The pedestal of a take-out robot has two upright steel webs that reach out under a beam. This piece closes the gap between them along their front and lower edge, and makes the bracket stiff in twist.

Requirements, with x from the centre of the pedestal's foot plate and z from its top:
- The webs are 6 mm thick, with inner faces 72 mm apart.
- Their edge runs from (173, 0) up to (173, 82), out to (691, 178) and up to (691, 266). Its corners have radii of 4 and 47 mm.
- Each web has two windows, from x = 180 to 382 and from 420 to 523. At least 52 mm of web is left below them and 44 mm above.
- The piece meets the foot plate at z = 0 and a 12 mm top flange at z = 266.
- It must not stand out beyond the webs' edge.
- Twist along x reaches 1 kN m.
- It is painted with the pedestal, in a hall with oil mist.
- 300 a year.

Twist is carried best by a closed box, so one continuous strip runs from foot plate to flange, filling the 72 mm between the webs. S235 suits the welding.

The strip lies 2 mm inside the webs' edge. That step leaves a corner for a fillet weld along each side and keeps the strip from standing proud.

Near the outer end the box encloses about 78 × 99 mm. The shear flow is 1,000,000 / (2 × 78 × 99) = 65 N/mm, or 13 N/mm² in a 5 mm strip. That is a light load for the steel.

The webs' windows interrupt the box. There each web passes on 1,000,000 / (2 × 78) = 6410 N by bending of what is left above and below. With half of that on the lower 52 × 6 mm, across the 202 mm window, the stress is 3205 × 101 / (6 × 52² / 6) = 120 N/mm², about half the yield strength of S235. The bracket gives more there than a fully closed box would, but it holds.

A laser cuts the blank. The lower corner is bent to a 6 mm inside radius. The upper one is rolled to 45 mm on its outer face, which follows the webs' 47 mm curve at the same 2 mm inset. A flat strip with two bends needs no joint along its length.

The model, in FreeCAD:

```python
"""Pedestal long strap."""

import math
import FreeCAD as App
import Part
from FreeCAD import Vector

WEB_T = 6
WEB_OUTSIDE = 84
WEB_HEIGHT = 266
WEB_FRONT = [(173, 0), (173, 82, 4), (691, 178, 47), (691, WEB_HEIGHT)]
STRAP_T = 5
STRAP_INSET = 2
STRAP_WIDTH = WEB_OUTSIDE - 2 * WEB_T
Z = Vector(0, 0, 1)


def outline(corners):
    """A polygon with the corners' radii."""
    points = [Vector(c[0], c[1], 0) for c in corners]
    edges = []
    ends = []
    for corner, point, previous, following in zip(corners, points, points[-1:] + points, points[1:] + points[:1]):
        if len(corner) == 3:
            radius = corner[2]
            back = (previous - point).normalize()
            on = (following - point).normalize()
            half = back.getAngle(on) / 2
            start = point + back * (radius / math.tan(half))
            end = point + on * (radius / math.tan(half))
            middle = point + (back + on).normalize() * (radius / math.sin(half) - radius)
            edges.append(Part.Arc(start, middle, end).toShape())
            ends.append((start, end))
        else:
            ends.append((point, point))
    for (_, a), (b, _) in zip(ends, ends[1:] + ends[:1]):
        edges.append(Part.LineSegment(a, b).toShape())
    return Part.Face(Part.Wire(Part.sortEdges(edges)[0]))


def beside(line, by):
    """An open row of corners moved to its left; the radii keep their centres."""
    points = [Vector(c[0], c[1], 0) for c in line]
    ways = [(b - a).normalize() for a, b in zip(points, points[1:])]
    moved = []
    for corner, point, before, after in zip(line, points, ways[:1] + ways, ways + ways[-1:]):
        spot = point + Z.cross(before + after) * (by / (1 + before.dot(after)))
        moved.append((spot.x, spot.y, *[radius - math.copysign(by, before.cross(after).z) for radius in corner[2:]]))
    return moved


def folded(line, t):
    """The section of a bent sheet, which lies to the left of the line."""
    return outline(list(line) + beside(line, t)[::-1])


edge = WEB_FRONT

section = folded(beside(edge, STRAP_INSET), STRAP_T)
section.translate(Vector(0, 0, -STRAP_WIDTH / 2))
band = section.extrude(Vector(0, 0, STRAP_WIDTH))
band.rotate(Vector(0, 0, 0), Vector(1, 0, 0), 90)

result = band
Part.show(result)
```
